- Top skin of a road robot's hull: tail deck, bonnet and nose.
- Datum: on the road amid the wheels; x right, y forward, z up.
- Side panels meet it along (±303, -190, 736) to (±223, 510, 574), and back to (±262, -388, 683). A tail band of 440 radius closes the rear; the nose ends at the hull's rim, about z 470.
- A 40 × 80 spine passes at (0, -60); cables in two 20 mm grommet holes at (±48, -122). Cooling air rises inside a waist 370 × 213, centred at y -42.5.
- A battery, 168 × 260, leaves upward with its middle at y 255, held by hand. Electrics on the spine's rear face, at y -100 to -163 and z 447 to 633, need access from the tail.
- Stop button, 22.3 hole, at (-190, 440). Isolator, 39 round with M4 holes 56 apart, at (-200, 250). Three M18 sensors in the nose, 120 apart.
- Rain and sun; 20 a year.

All three faces are flat, so one blank of about 1.12 × 0.61 m with two bends makes them: 28 degrees at the ridge and 87 at the nose. No seam then lies across the top, where rain runs. The sheet is 2 mm 5052-H32, which folds and welds well, and is powder coated after welding to the sides.

The bonnet opening is 256 × 298 mm. That leaves 44 mm beside the battery for hands. The tail opening follows the deck's edges 37 mm in, to give the widest access. Round both run 7 mm holes for rivet nuts, at most 160 mm apart, so that a lid presses evenly on its gasket.

Air passes two round fields of 4 mm slots, 96 mm across, within the waist. The spine's way is 48 × 90 mm in the sloping sheet and leaves at least 3 mm round it. The rear edge is cut to the 440 mm radius to meet the band.

CAD program (CadQuery, mm):

```python
"""Hull top."""

import math
import cadquery as cq

SIDES = (1, -1)  # right, left
CLEAR = {3: 3.4, 4: 4.5, 5: 5.5, 6: 6.6, 8: 9, 10: 11}
GROMMET_HOLE = 20
RIVET_NUT_HOLE = 7
RIM_Z = 522
RIM_SLOPE = 6
HULL_T, RIDGE_X, RIDGE_Y, RIDGE_Z, NOSE_Y = 2, 303, -190, 736, 510
TAIL_SLOPE, BONNET_SLOPE, FLANK_TAPER, NOSE_LEAN = 15, 13, 6.5, 10
TAIL_HALF, TAIL_SIDE, BAND_R = 262, 205, 440
RANGER_D, RANGER_PITCH, RANGER_DROP = 18, 120, 52
STOP_AT, ISOLATOR_AT, ISOLATOR_BOLTS = (-190, 440), (-200, 250), 56  # on the bonnet
LID_SIZES = {"Bonnet": (320, 362, 455), "Chain": (156, 182, 269)}  # width, length, and middle from the ridge; the chain lid is not on this part
TAIL_LID_INSET = 5  # from the deck's edges
LID_SCREW = 12
LID_OPENING = 32
LID_PITCH = 160
SPINE_Y = -60
SPINE_WAY, RISER_X, RISER_Y, VENT_D, VENT_X = (48, 90), 48, -122, 96, 105  # spine, cables and cooling air pass through the bonnet
WAIST_REAR = -149
WAIST_FRONT = 64


def sin(a):
    return math.sin(math.radians(a))


def cos(a):
    return math.cos(math.radians(a))


def across(p, side=-1):
    """The same point on that side of the robot."""
    return cq.Vector(side * p.x, p.y, p.z)


def both(*points):
    """The outline through these right-hand points and back through their mirror images."""
    return list(points) + [across(p) for p in points[::-1]]


def meet(a, b, c):
    """The corner of three planes."""
    p, q, r = a.zDir, b.zDir, c.zDir
    total = q.cross(r) * p.dot(a.origin) + r.cross(p) * q.dot(b.origin) + p.cross(q) * r.dot(c.origin)
    return total * (1 / p.dot(q.cross(r)))


def set_back(a, b):
    """From the corner of two facets to where their bend begins."""
    return HULL_T * math.tan(a.zDir.getAngle(b.zDir) / 2)


def along(a, b, back):
    """The point on a facet's side edge from a to b, that far from the bend at a."""
    d = b - a
    return a + d * (back / math.hypot(d.y, d.z))


def facet(plane, *points):
    """Flat sheet between these right-hand points and their mirror images."""
    local = [plane.toLocalCoords(p) for p in both(*points)]
    return cq.Workplane(plane).polyline([(p.x, p.y) for p in local]).close().extrude(HULL_T)


def bend(a, b, corner, half):
    """The bend between two facets, to half its width either side of the middle."""
    middle = (a.zDir + b.zDir).normalized()
    centre = corner - middle * (HULL_T / middle.dot(a.zDir))

    def at(direction, r):
        p = centre + direction * r
        return (p.y, p.z)

    inner, outer = HULL_T, 2 * HULL_T
    return (
        cq.Workplane("YZ")
        .moveTo(*at(a.zDir, inner))
        .threePointArc(at(middle, inner), at(b.zDir, inner))
        .lineTo(*at(b.zDir, outer))
        .threePointArc(at(middle, outer), at(a.zDir, outer))
        .close()
        .extrude(half, both=True)
    )


def holes(plane, points, d):
    """Round holes through the sheet on a plane."""
    return cq.Workplane(plane).pushPoints(points).circle(d / 2).extrude(HULL_T + 1, both=True)


RIM_PLANE = cq.Plane((0, 0, RIM_Z), (1, 0, 0), (0, sin(RIM_SLOPE), cos(RIM_SLOPE)))  # the underside of the rim
RIDGE = cq.Vector(RIDGE_X, RIDGE_Y, RIDGE_Z)
TAIL = cq.Plane((0, RIDGE_Y, RIDGE_Z), (1, 0, 0), (0, -sin(TAIL_SLOPE), cos(TAIL_SLOPE)))
BONNET = cq.Plane((0, RIDGE_Y, RIDGE_Z), (1, 0, 0), (0, sin(BONNET_SLOPE), cos(BONNET_SLOPE)))
FLANK = cq.Plane(RIDGE, (-sin(FLANK_TAPER), cos(FLANK_TAPER), 0), (cos(FLANK_TAPER), sin(FLANK_TAPER), 0))
NOSE_TOP = meet(BONNET, FLANK, cq.Plane((0, NOSE_Y, 0), (1, 0, 0), (0, 1, 0)))
TAIL_CORNER = TAIL.toWorldCoords((TAIL_HALF, -TAIL_SIDE))
NOSE = cq.Plane(across(NOSE_TOP, 0), (-1, 0, 0), (0, cos(NOSE_LEAN), -sin(NOSE_LEAN)))
NOSE_LOW = meet(NOSE, FLANK, RIM_PLANE)
NOSE_RANGERS = [(k * RANGER_PITCH, -RANGER_DROP + 10) for k in (-1, 0, 1)]


def on_bonnet(x, y):
    """The point of the bonnet's plane at this x and y of the robot."""
    return (x, (y - RIDGE_Y) / cos(BONNET_SLOPE))


def grille(x, y, d):
    """Slots of 4 mm, 8 apart, that fill a circle."""
    slots = cq.Workplane(BONNET)
    for k in range(1 - d // 16, d // 16):
        slots = slots.pushPoints([(x, y + 8 * k)]).slot2D(round(math.sqrt(d * d - (16 * k) ** 2)), 4)
    return slots.extrude(HULL_T + 1, both=True)


STOP_HOLE = 22.3  # IEC 60947-5-1 D22
LIDS = {"Bonnet": BONNET, "Tail": TAIL}


def tail_deck(plane="XY", ridge=((RIDGE_X, 0), (-RIDGE_X, 0))):
    band = TAIL_SIDE + BAND_R - math.sqrt(BAND_R**2 - TAIL_HALF**2)
    return (
        cq.Workplane(plane)
        .moveTo(-TAIL_HALF, -TAIL_SIDE)
        .threePointArc((0, -band), (TAIL_HALF, -TAIL_SIDE))
        .lineTo(*ridge[0])
        .lineTo(*ridge[1])
        .close()
    )


def lid_outline(name, inset):
    """So far inside a lid's edge, in the plane of its deck. The tail's lid follows the edges of the deck."""
    if name == "Tail":
        return tail_deck().offset2D(-TAIL_LID_INSET - inset, "intersection")
    width, length, middle = LID_SIZES[name]
    return cq.Workplane("XY").moveTo(0, middle).rect(width - 2 * inset, length - 2 * inset)


def lid_screws(name):
    """At a lid's corners, and evenly spaced between them."""
    wire = lid_outline(name, LID_SCREW).val()
    points = [v.Center() for v in wire.Vertices()]
    for edge in wire.Edges():
        n = math.ceil(edge.Length() / LID_PITCH)
        points += [edge.positionAt(k / n) for k in range(1, n)]
    return [(p.x, p.y) for p in points]


# folded sheet: bonnet, tail and nose
ridge_back, nose_back = set_back(BONNET, TAIL), set_back(BONNET, NOSE)
bonnet_rear = along(RIDGE, NOSE_TOP, ridge_back)
bonnet_front = along(NOSE_TOP, RIDGE, nose_back)
tail_front = along(RIDGE, TAIL_CORNER, ridge_back)
nose_upper = along(NOSE_TOP, NOSE_LOW, nose_back)

top = (
    facet(BONNET, bonnet_rear, bonnet_front)
    .union(bend(BONNET, TAIL, RIDGE, min(bonnet_rear.x, tail_front.x)))
    .union(tail_deck(TAIL, ((tail_front.x, -ridge_back), (-tail_front.x, -ridge_back))).extrude(HULL_T))
    .union(bend(BONNET, NOSE, NOSE_TOP, min(bonnet_front.x, nose_upper.x)))
    .union(facet(NOSE, nose_upper, NOSE_LOW))
)

# the ways for spine, cables and cooling air through the bonnet
spine_way = (
    cq.Workplane("XY")
    .moveTo(*on_bonnet(0, SPINE_Y))
    .rect(*SPINE_WAY)
    .extrude(HULL_T)
    .edges("|Z")
    .fillet(4)
)
top = top.cut(spine_way.val().moved(BONNET.location))
top = top.cut(holes(BONNET, [on_bonnet(s * RISER_X, RISER_Y) for s in SIDES], GROMMET_HOLE))
for s in SIDES:
    top = top.cut(grille(*on_bonnet(s * VENT_X, (WAIST_REAR + WAIST_FRONT) / 2), VENT_D))

for name, deck in LIDS.items():
    opening = lid_outline(name, LID_OPENING).extrude(HULL_T).edges("|Z").fillet(8)
    top = top.cut(opening.val().moved(deck.location))
    top = top.cut(holes(deck, lid_screws(name), RIVET_NUT_HOLE))

isolator_x, isolator_y = on_bonnet(*ISOLATOR_AT)
isolator_bolts = [(isolator_x, isolator_y + s * ISOLATOR_BOLTS / 2) for s in SIDES]
top = (
    top.cut(holes(NOSE, NOSE_RANGERS, RANGER_D + 0.3))
    .cut(holes(BONNET, [on_bonnet(*STOP_AT)], STOP_HOLE))
    .cut(holes(BONNET, [(isolator_x, isolator_y)], 40))
    .cut(holes(BONNET, isolator_bolts, CLEAR[4]))
)

result = top
```
